- Joins legs, waist and rear prop of a 0.4 m classroom humanoid; 100 a year, indoors.
- Datum: middle of the hip axis; x left, y back, z up, in mm.
- Hip servos: shafts outward, ears seated at x = ±39; case 22.8 × 12.2, 15.9 deep, shaft 6.1 from its lower end.
- Waist: turns 43° to the left and 47° to the right about a vertical axis at y = 6, flat underside at z = 33.3. Its servo hangs 10.8 lower within radius 18, its front ear 2.5 lower to 21.5 ahead.
- That servo's four-armed horn, 17.2 over the tips, ends at z = 18.3. Two screws, 6 from the axis, reach 3.5 below it.
- Prop: bar 10.4 × 13, upper end at y = 26.5, z = 3.6, sloping 49° down to the rear.
- Four lead sockets, each 10.4 × 4 × 18, must resist plugging and pulling.
- Leads: flat, 3.3 × 1.1. On each side the leg's three are tied down below the sockets, and the three that run on to the waist over them, with ties 2.5 wide.
- Loads: 4 N from above; 0.21 N m at each hip.

Three joints and a prop meet here, so I make one arched block, 78 mm wide. It is filament-printed in PLA, upright, with the horn pocket on top and support under the arch, under the prop's socket, and under and inside the lead sockets' holders.

The top is 5.6 mm thick and the pocket takes 3.8. The horn's screws need 3.5 mm more, so two bosses under the arch add 1.8 mm where they end.

Two curved rests, 18 to 22 mm from the turning axis, stop 0.3 mm under the waist and limit its sideways rocking. At full turn the servo's ear would strike their front ends, so these step down to 0.6 mm below it. The step runs back to 21° ahead of the crosswise line through the turning axis (`REST_STEP_ANGLE`), so at 47° to the right the ear passes the higher part by 0.6 mm. A step that ended at 23° would leave only 0.06 mm, which a print cannot hold.

The prop enters a socket with 2.4 mm side walls and 0.1 mm play a side. Its two screws come from opposite sides, 7 mm apart along the bar.

The lead sockets stand in pairs on the back wall. A roof takes the push of a plug, ledges take the pull, and cable ties hold the sockets in.

The part in CadQuery (millimetres):

```python
"""Pelvis."""

import math
import cadquery as cq

CASE_L, CASE_W = 22.8, 12.2
CASE_UP, CASE_DOWN = 6.8, 15.9  # case above and below the ears' underside
CASE_SHORT = 6.1  # shaft from the nearer end of the case
CASE_MID = CASE_SHORT - CASE_L / 2
EAR_T = 2.5
BOSS_H = 4
SPLINE_H = 3
SPLINE_TOP = CASE_UP + BOSS_H + SPLINE_H
WIRE_D = 1.1
HORN_HUB_D = 7.2
HORN_CAP = 1.2
HORN_ROOT_W = 6.9
HORN_TIP_W = 4
HORN_LONG = 16
HORN_CLIP = 8.6
HORN_TOP = SPLINE_TOP + HORN_CAP
HORN_SCREW_R = 6  # the holes in a horn's arms that are opened to a pilot's size
HORN_HOLES = (-HORN_SCREW_R, HORN_SCREW_R)
HORN_PILOT_D = 1.3
HORN_PILOT_L = 4
PILOT_D = 1.6
PILOT_L = 5.1
PILOT_POINT = 0.5
CLEAR_D = 2.4
HEAD_BORE_D = 4.6
TIE_BEND = 0.5
TIE_SLOT_W = 3.5
TIE_SLOT_T = 2
LEAD_LOOP = (6, 3.6)
BUNDLE_LOOP = (12.2, 11.1)
PLUG_SIZE = (7.8, 2.46, 14)  # three-contact servo plug
EXTENSION_SIZE = (10.4, 4, 18)
PLAY = 0.25  # each side of a servo case
END_PLAY, PILOT_PITCH = 0.9, 28.2  # the screws stand at the outer ends of the ears' holes
PILOTS = (CASE_MID - PILOT_PITCH / 2, CASE_MID + PILOT_PITCH / 2)
LEAD_NOTCH_W, LEAD_NOTCH_IN, LEAD_LAND, LEAD_ROOM = 4.4, 0.3, 5.8, 3.6
LEAD_IN = 0.4
LINK_GAP = 0.4  # between the gear cover and the driven link
LINK_FACE = CASE_UP + BOSS_H + LINK_GAP  # the driven link's face, from the ears
POCKET_DEPTH, HORN_CLEAR, HORN_BACKING, HORN_BOSS_D = HORN_TOP - LINK_FACE, 0.25, 4.6, 4.6
SLOT_W = HORN_TIP_W + 2 * HORN_CLEAR
SLOT_L = HORN_CLIP + 0.4  # a horn slot that ends blind
WINDOW_L, WINDOW_W, WINDOW_DEPTH = CASE_L + 2 * END_PLAY, CASE_W + 2 * PLAY, CASE_DOWN + 0.3
THROUGH = 60  # a cut that runs right out of its piece
SKIN = 1.6
PELVIS_W, PELVIS_D, PELVIS_TOP, PELVIS_LOW = 78, 36, 22.1, 12.2
ARCH_W, ARCH_SPRING, ARCH_TOP_W, ARCH_TOP = 58, 4.6, 33.4, 16.5
ARCH_BOSS_H = 1.8  # two bosses under the arch take the horn's screws
WALL_W, WALL_T = 62, 6  # back wall
REST_R, REST_T, REST_ANGLE, REST_STEP_ANGLE, REST_GAP = 22, 4, 31, 21, 0.3  # curved rests under the waist
HOLDER_X, HOLDER_PAD, HOLDER_LOW, SOCKET_TIE_Z, HOLDER_TIE_Z, HOLDER_SHORT = 16.4, 2, 2, 5.5, 15, 0.3
SADDLE_X, SADDLE_Z, SADDLE_TOP = 27.5, -9, -3.5  # where a leg's leads are tied before their plugs
YAW_Y = 6
STRUT_AT = (26.5, 3.6)
STRUT_ANGLE = 49
STRUT_W = 10.4
STRUT_H = 13
STRUT_SCREW_AT, SOCKET_WALL, SOCKET_PLAY = {1: 8, -1: 15}, 2.5, 0.1  # a screw from each side, one behind the other
SOCKET_OUTLINE = [(22, -10.7), (44, -10.7), (44, -1.8), (26, 18.8), (22, 18.8)]
X, Y, Z = cq.Vector(1, 0, 0), cq.Vector(0, 1, 0), cq.Vector(0, 0, 1)


def facing(at, shaft, lead):
    """The place of a servo or of a horn pocket: its z along the shaft, its x toward the case's short end."""
    return cq.Location(cq.Plane(origin=at, xDir=lead, normal=shaft))


def block(x, y, z):
    """A box between two values on each axis."""
    return cq.Workplane(origin=(sum(x) / 2, sum(y) / 2, sum(z) / 2)).box(x[1] - x[0], y[1] - y[0], z[1] - z[0])


def both(half):
    return (-half, half)


def servo_seat():
    """The window for a micro servo's case, with its lead-in, the notch that its lead passes through, and the two pilot holes."""
    half = WINDOW_W / 2
    window = (
        cq.Workplane("YZ", origin=(CASE_MID, 0, 0))
        .polyline([(-half, -WINDOW_DEPTH), (half, -WINDOW_DEPTH), (half, -LEAD_IN),
                   (half + LEAD_IN, 0), (-half - LEAD_IN, 0), (-half, -LEAD_IN)])
        .close()
        .extrude(WINDOW_L / 2, both=True)
    )
    land = CASE_SHORT + END_PLAY
    notch = (
        cq.Workplane("XZ")
        .polyline([(0, 0), (land + LEAD_NOTCH_IN, 0), (land, -LEAD_NOTCH_IN), (land, -LEAD_LAND), (CASE_SHORT + LEAD_ROOM, -LEAD_LAND),
                   (CASE_SHORT + LEAD_ROOM, -WINDOW_DEPTH), (0, -WINDOW_DEPTH)])
        .close()
        .extrude(LEAD_NOTCH_W / 2, both=True)
    )
    pilots = (
        cq.Workplane()
        .pushPoints([(x, 0) for x in PILOTS])
        .circle(PILOT_D / 2)
        .extrude(-PILOT_L)
        .faces("<Z")
        .chamfer(PILOT_POINT)
    )
    return window.union(notch).union(pilots)


def long_arms(reach, clear=0):
    """The corners of a horn's tapered arms, out to so far each side of its axis."""
    root = HORN_ROOT_W / 2 + clear
    tip = root - (HORN_ROOT_W - HORN_TIP_W) * reach / (HORN_LONG - HORN_TIP_W / 2) / 2
    return [(-reach, -tip), (0, -root), (reach, -tip), (reach, tip), (0, root), (-reach, tip)]


def horn_pocket():
    """The pocket of a clipped horn, with a slot along its long arms and one across for its short arms, the pilots of its two screws,
    and the way to the centre screw, whose head bears on the horn."""
    hub = HORN_HUB_D / 2 + HORN_CLEAR
    pilots = (
        cq.Workplane(origin=(0, 0, POCKET_DEPTH))
        .pushPoints([(r, 0) for r in HORN_HOLES])
        .circle(HORN_PILOT_D / 2)
        .extrude(HORN_PILOT_L)
        .faces(">Z")
        .chamfer(PILOT_POINT)
    )
    return (
        cq.Workplane()
        .polyline(long_arms(SLOT_L, HORN_CLEAR))
        .close()
        .extrude(POCKET_DEPTH)
        .union(cq.Workplane().rect(SLOT_W, 2 * SLOT_L).extrude(POCKET_DEPTH))
        .union(cq.Workplane().circle(hub).extrude(POCKET_DEPTH))
        .union(cq.Workplane(obj=cq.Solid.makeCone(hub + LEAD_IN, hub, LEAD_IN)))
        .union(cq.Workplane().circle(HEAD_BORE_D / 2).extrude(POCKET_DEPTH + HORN_BACKING))
        .union(pilots)
    )


def tie_way(loop):
    """The curved tunnel that leads a cable tie under a bar of its piece."""
    deep, across = loop
    held = cq.Workplane().box(deep, across, TIE_SLOT_W).edges("|Z").fillet(TIE_BEND)
    return (
        cq.Workplane()
        .box(deep + 2 * TIE_SLOT_T, across + 2 * TIE_SLOT_T, TIE_SLOT_W)
        .edges("|Z")
        .fillet(TIE_BEND + TIE_SLOT_T)
        .cut(held)
        .translate((-deep / 2, 0, 0))
    )


back = PELVIS_D / 2 + WALL_T
pad = back + HOLDER_PAD
holder_back = pad + 2 * EXTENSION_SIZE[1]

HIP_SEAT = facing((PELVIS_W / 2, 0, 0), X, -Z)
STRUT_SEAT = cq.Location((0, *STRUT_AT), (1, 0, 0), -STRUT_ANGLE)
SADDLE_TIE = facing((SADDLE_X, pad + 3 * WIRE_D, SADDLE_Z), -X, Y)
SOCKET_TIE = facing((HOLDER_X, holder_back, SOCKET_TIE_Z), Z, Y)
HOLDER_TIE = facing((HOLDER_X, holder_back + 2 * WIRE_D, HOLDER_TIE_Z), Z, Y)

arch = [(ARCH_TOP_W / 2, ARCH_TOP), (ARCH_W / 2, ARCH_SPRING), (ARCH_W / 2, -PELVIS_LOW),
        (PELVIS_W / 2, -PELVIS_LOW), (PELVIS_W / 2, PELVIS_TOP)]
pelvis = (
    cq.Workplane("XZ")
    .polyline(arch + [(-x, z) for x, z in reversed(arch)])
    .close()
    .extrude(PELVIS_D / 2, both=True)
    .union(block(both(WALL_W / 2), (PELVIS_D / 2, back), (-PELVIS_LOW, PELVIS_TOP)))
)

# rests for the waist; their front ends step down under the servo's ear
for angle, height in ((REST_ANGLE, LINK_FACE - EAR_T - 2 * REST_GAP), (REST_STEP_ANGLE, LINK_FACE - REST_GAP)):
    top = cq.Workplane(origin=(0, YAW_Y, PELVIS_TOP))
    sector = (
        top.polyline([(0, 0), (THROUGH, -THROUGH * math.tan(math.radians(angle))), (THROUGH, THROUGH * math.tan(math.radians(REST_ANGLE)))])
        .close()
        .extrude(height)
    )
    rest = (
        cq.Workplane(origin=(0, YAW_Y, PELVIS_TOP))
        .circle(REST_R)
        .circle(REST_R - REST_T)
        .extrude(height)
        .intersect(sector)
    )
    pelvis = pelvis.union(rest).union(rest.mirror("YZ"))

# socket for the strut
pelvis = pelvis.union(cq.Workplane("YZ").polyline(SOCKET_OUTLINE).close().extrude(STRUT_W / 2 + SOCKET_WALL, both=True))
strut = block(both(STRUT_W / 2 + SOCKET_PLAY), (0, THROUGH), both(STRUT_H / 2 + SOCKET_PLAY))
for side, y in STRUT_SCREW_AT.items():
    strut = strut.union(cq.Workplane("YZ", origin=(0, y, 0)).circle(CLEAR_D / 2).extrude(side * (STRUT_W / 2 + SOCKET_WALL)))
pelvis = pelvis.cut(cq.Workplane(obj=strut.val().moved(STRUT_SEAT)))

# holders: the roof takes the push of a plug and the floor's ledges its pull; the walls end short, so the tie bears on the sockets
wide = BUNDLE_LOOP[1] / 2
sockets = (
    block(both(wide), (0, THROUGH), (0, EXTENSION_SIZE[2] + 2 * PLAY))
    .union(block(both(PLUG_SIZE[0] / 2 + PLAY), (0, THROUGH), (-SKIN, 0)))
    .union(block(both(LEAD_NOTCH_W / 2), (0, THROUGH), (0, PELVIS_TOP)))
    .translate((HOLDER_X, pad, HOLDER_LOW))
)
holder = block(
    (STRUT_W / 2 + SOCKET_WALL, HOLDER_X + wide + SKIN), (back, holder_back - HOLDER_SHORT), (HOLDER_LOW - SKIN, PELVIS_TOP)
).cut(sockets)
saddle = block((2 * SADDLE_X - WALL_W / 2, WALL_W / 2), (back, pad), (-PELVIS_LOW, SADDLE_TOP))
for piece in (holder, saddle):
    pelvis = pelvis.union(piece).union(piece.mirror("YZ"))

for seat, tool in (
    (SOCKET_TIE, tie_way(BUNDLE_LOOP)),
    (HOLDER_TIE, tie_way(BUNDLE_LOOP)),
    (SADDLE_TIE, tie_way(LEAD_LOOP)),
    (HIP_SEAT, servo_seat()),
):
    placed = cq.Workplane(obj=tool.val().moved(seat))
    pelvis = pelvis.cut(placed).cut(placed.mirror("YZ"))

bosses = (
    cq.Workplane(origin=(0, YAW_Y, ARCH_TOP))
    .pushPoints([(0, r) for r in HORN_HOLES])
    .circle(HORN_BOSS_D / 2)
    .extrude(-ARCH_BOSS_H)
)
horn = horn_pocket().val().moved(facing((0, YAW_Y, PELVIS_TOP), -Z, Y))
pelvis = pelvis.union(bosses).cut(cq.Workplane(obj=horn))

result = pelvis
```
